- Stiffens a sheet folder's clamping beam against the lift of its nose. It lies inside the beam's lower rear corner.
- The beam is a welded triangle: floor 112 x 10 mm, upright back 130 x 6 mm, sloping face 160 x 6 mm. A bar runs inside the top corner, and a nose bar projects forward and down from the floor.
- Datum: the inner corner of floor and back. Ribs cross the beam every 400 mm, each with a notch there, 36 mm along the floor and 26 mm up the back.
- The end plates are 2,836 mm apart inside.
- Load: 13 kN upward on the nose, spread along the sheet's 2,500 mm in the middle; the beam is held at its ends, 2,880 mm apart. It should bend no more than 3 mm.
- Closed in after welding, so it can't be reached again.
- Needed: 300 a year.

Most of the beam's steel lies along a slanting line from the nose up to the top corner. A section like that swerves sideways as it is lifted, and so gives more. Steel in the lower rear corner, off that line, holds it back.

A 40 x 30 mm flat does this with 27 kg. By my section sums it raises the beam's resistance to lift from about 5.7 to 7.4 million mm⁴: 12.44 against lift alone, less 8.31² / 13.74 for the swerve. Under 13 kN the beam then bends 13,000 x (8 x 2,880³ - 4 x 2,880 x 2,500² + 2,500³) / (384 x 210,000 x 7.4 million) = 2.9 mm, which is within its 3 mm limit. Without the bar it would be 3.8 mm.

A 30 x 20 mm bar would weigh only 13 kg, but with it the beam bends 3.1 mm and misses the limit by 0.1 mm. The larger bar doesn't pass the ribs' notches of 36 x 26 mm, so I ask the ribs' designer to make them 46 mm along the floor and 36 mm up the back.

The 40 mm side lies on the floor, and the bar clears each of these larger notches by 6 mm both ways. It therefore runs through in one 2,836 mm length, from end plate to end plate.

Stiffness doesn't depend on the grade of steel, so it is S235 flat bar, sawn square and welded in, with no machining.

The part in FreeCAD (millimetres):

```python
"""Heel bar, along x. The origin is the middle of its left end; the inner corner of floor and back lies at y = 20, z = -15."""

import FreeCAD as App
import Part
from FreeCAD import Vector

HALF_SPAN = 1440
END_PLATE_U, END_PLATE_T = -10, 12
BEAM_LENGTH = 2 * (HALF_SPAN + END_PLATE_U - END_PLATE_T)
HEEL_BAR = (40, 30)

width, height = HEEL_BAR
length = BEAM_LENGTH

result = Part.makeBox(length, width, height, Vector(0, -width / 2, -height / 2))
Part.show(result)
```
